- Sits at each end of a servo motor's magnet rotor and gives a place to add balancing putty, at any angle.
- Shaft seat: 36.04 diameter. Axial room 5, between a shaft stop or the free end on one side and the steel rotor core on the other.
- The core is 62 across, with magnets outside that diameter; the ring must not lead their flux round the end.
- Turns at up to 2,500 r/min and must stay tight up to 130 °C.
- Two per motor: 10,000 a year.

The ring lies right beside the magnets, so steel would draw off some of their flux. Aluminium 6061 does not, and it turns quickly from tube with little waste.

It grows more than the steel shaft when hot: about 0.000012 x 36 x 110 = 0.05 mm at 130 °C. The bore is therefore 35.96, which gives 0.08 mm of interference when cold and keeps some at the limit. It has to be warmed to go on.

Twelve through holes of 5 mm on a 50 mm circle take the putty, one every 30°, so a correction between two holes can be shared. They leave 4.5 mm of metal to the bore and 3.5 mm to the rim. The outside matches the core at 62 mm. Both ends have the same lead-ins, so the ring fits either way round.

The model, in build123d:

```python
"""Balance ring."""

from build123d import *

LEAD_IN = 0.5
CORE_D = 62
CORE_SEAT_D = 36
CORE_PRESS = 0.04
BALANCE_T, BALANCE_PCD, BALANCE_HOLE, BALANCE_HOLES, BALANCE_PRESS = 5, 50, 5, 12, 0.08  # still tight at 130 C
BALANCE_BORE = CORE_SEAT_D + CORE_PRESS - BALANCE_PRESS


def section(points, plane=Plane.XZ):
    """Half a section to revolve about Z, from corners (radius, z) or (radius, z, fillet)."""
    with BuildSketch() as sketch:
        Polygon(*[p[:2] for p in points], align=None)
        for p in points:
            if len(p) > 2:
                fillet(sketch.vertices().sort_by_distance((*p[:2], 0))[0], p[2])
    return plane * sketch.sketch


def ring_bore(bore, length):
    """A bore with a lead-in at each end."""
    r = bore / 2
    return [(r + LEAD_IN, length), (r, length - LEAD_IN), (r, LEAD_IN), (r + LEAD_IN, 0)]


r = CORE_D / 2
with BuildPart() as part:
    revolve(section([*ring_bore(BALANCE_BORE, BALANCE_T), (r - LEAD_IN, 0), (r, LEAD_IN), (r, BALANCE_T - LEAD_IN), (r - LEAD_IN, BALANCE_T)]), Axis.Z)
    with PolarLocations(BALANCE_PCD / 2, BALANCE_HOLES):
        Hole(BALANCE_HOLE / 2)

result = part.part
```
